Each of the eight arms of a multirotor folds at the hub on a part like this, which sits between two parallel 2 mm plates 50 mm apart. Take the folding axis as datum: it lies level, 37 mm above the lower plate and 13 mm below the upper one, and 9 mm outside the plates' rim. A cable window in the upper plate ends 58 mm inboard of it.

The arm's root is a block 33 mm wide with flat back and top. It turns on a 5 mm screw from 12° above level to 92°, needs a firm stop at both ends, and is locked there by one 5 mm pin, 20 mm from the axis. In flight it pulls outward with about 190 N; at rest its weight gives 4.3 N m. Three leads up to 3.6 mm thick and a 4 mm tube pass inward below the axis. Yearly need: 320.

Two cheeks and one cross wall do all the work. The cheeks stand 33.2 mm apart, 0.2 mm more than the arm's root, and are 5.9 mm thick, so an M3 thread fits in their edges. The wall's face lies 8 mm inboard of the axis. The root's back rests flat on it when spread and its top when folded, so one machined face gives both stops.

Two 5.1 mm holes at 20 mm radius, at 12° and 92°, take the same lock pin. Four M3 threads above and four below hold the plates, and two 3 mm dowels in the lower face place the bracket.

A 22 x 22 mm window in the wall passes the leads, and windows in the cheeks save mass. The leads and the tube slide over the rims of the wall's window at every fold, and sharp edges can wear them through, so the rims are rounded to 1 mm on both faces of the wall. I mill it from 7075 and hard-anodise it, because pins and stops rub on it at every fold.

CAD program (CadQuery, mm):

```python
"""Root bracket. Two cheeks and a wall, on which the socket stops at both ends of its fold."""

import math
import cadquery as cq

DIHEDRAL = 12
PIVOT_R, PIVOT_Z = 176, 372  # the folding axis of an arm
FOLD = 80  # upward, so that the folded craft stands on its skids
TAP_DRILL = {3: 2.5, 4: 3.3, 5: 4.2, 6: 5.0}
PITCH = {3: 0.5, 4: 0.7, 5: 0.8, 6: 1.0}
PLATE_T = 2
LOWER_Z = 333  # underside of the lower plate
HUB_GAP = 50
FLOOR_Z = LOWER_Z + PLATE_T
UPPER_Z = FLOOR_Z + HUB_GAP
BRACKET_SCREWS = [(r, side * 19.5) for r in (130, 151) for side in (1, -1)]
BRACKET_DOWELS = [(140.5, side * 19.5) for side in (1, -1)]
DOWEL_D = 3
DOWEL_L = 8
BRACKET_W, FORK_W = 45, 33.2
BRACKET_BACK, WALL_FACE, WALL_T = -51, -8, 5
CHEEK_R, CHEEK_DROP, CHEEK_BACK = 27, 10, -7.5  # its arc runs from so many degrees below level to behind the pivot
PIVOT_D = 5
LOCK_R = 20
LOCK_HOLE = 5.1
WALL_WINDOW = (-33, -11, 22)  # from, to, wide
WINDOW_ROUND = 1  # on both its rims, as leads and tube slide over them
CHEEK_WINDOW = (-31, -12, 24, 22)  # x, z, long, high
BRACKET_THREAD = 8


def polar(radius, degrees):
    return radius * math.cos(math.radians(degrees)), radius * math.sin(math.radians(degrees))


def turned(outline):
    """A solid about z from its half section: radius, height."""
    return cq.Workplane("XZ").polyline(outline).close().revolve(360, (0, 0), (0, 1))


def tapped(size, depth):
    """A blind tapped hole from z = 0 down, drilled three pitches deeper."""
    core, deep = TAP_DRILL[size] / 2, depth + 3 * PITCH[size]
    return turned([(0, 0), (0, -deep - 0.6 * core), (core, -deep), (core, -depth), (size / 2, -depth), (size / 2, 0)])


def drilled(size, depth):
    return turned([(0, 0), (0, -depth - 0.3 * size), (size / 2, -depth), (size / 2, 0)])


LOCK_HOLES = [polar(LOCK_R, DIHEDRAL + fold) for fold in (0, FOLD)]

bottom, top = FLOOR_Z - PIVOT_Z, UPPER_Z - PIVOT_Z


def bracket_side():
    """The side outline over the full width, with the windows of the cheeks."""
    nose, ear = polar(CHEEK_R, -CHEEK_DROP), (CHEEK_BACK, math.sqrt(CHEEK_R ** 2 - CHEEK_BACK ** 2))
    x, z, long, high = CHEEK_WINDOW
    window = cq.Workplane("XY").box(long, 2 * BRACKET_W, high).edges("|Y").fillet(7).translate((x, 0, z))
    return (
        cq.Workplane("XZ")
        .moveTo(*ear)
        .lineTo(CHEEK_BACK, top)
        .lineTo(BRACKET_BACK, top)
        .lineTo(BRACKET_BACK, bottom)
        .lineTo(WALL_FACE, bottom)
        .lineTo(*nose)
        .threePointArc(polar(CHEEK_R, 45), ear)
        .close()
        .extrude(BRACKET_W / 2, both=True)
        .edges("|Y")
        .filter(lambda e: e.Center().x > 0 or e.Center().z > top + 1)
        .fillet(4)
        .cut(window)
    )


low, high, wide = WALL_WINDOW
fork = cq.Workplane("XY").box(-BRACKET_BACK, FORK_W, 2 * HUB_GAP, centered=(False, True, True))
wall_window = (
    cq.Workplane("XY")
    .box(WALL_T, wide, high - low)
    .edges("|X")
    .fillet(7)
    .translate((WALL_FACE - WALL_T / 2, 0, (low + high) / 2))
)
bracket = (
    bracket_side()
    .cut(fork.translate((WALL_FACE, 0, 0)))
    .cut(fork.translate((WALL_FACE - WALL_T + BRACKET_BACK, 0, 0)))
    .cut(wall_window)
)
rims = cq.selectors.BoxSelector(
    (WALL_FACE - WALL_T - 1, -wide / 2 - 1, low - 1), (WALL_FACE + 1, wide / 2 + 1, high + 1)
)
bracket = bracket.edges("not |X").edges(rims).fillet(WINDOW_ROUND)

pivot = cq.Workplane("XZ").circle(PIVOT_D / 2).extrude(BRACKET_W, both=True)
locks = cq.Workplane("XZ").pushPoints(LOCK_HOLES).circle(LOCK_HOLE / 2).extrude(BRACKET_W, both=True)
bracket = bracket.cut(pivot).cut(locks)

dowel = drilled(DOWEL_D, DOWEL_L - 1).mirror("XY")
for r, y in BRACKET_DOWELS:
    bracket = bracket.cut(dowel.translate((r - PIVOT_R, y, bottom)))

screw = tapped(3, BRACKET_THREAD)
for r, y in BRACKET_SCREWS:
    bracket = bracket.cut(screw.translate((r - PIVOT_R, y, top)))
    bracket = bracket.cut(screw.mirror("XY").translate((r - PIVOT_R, y, bottom)))

result = bracket
```
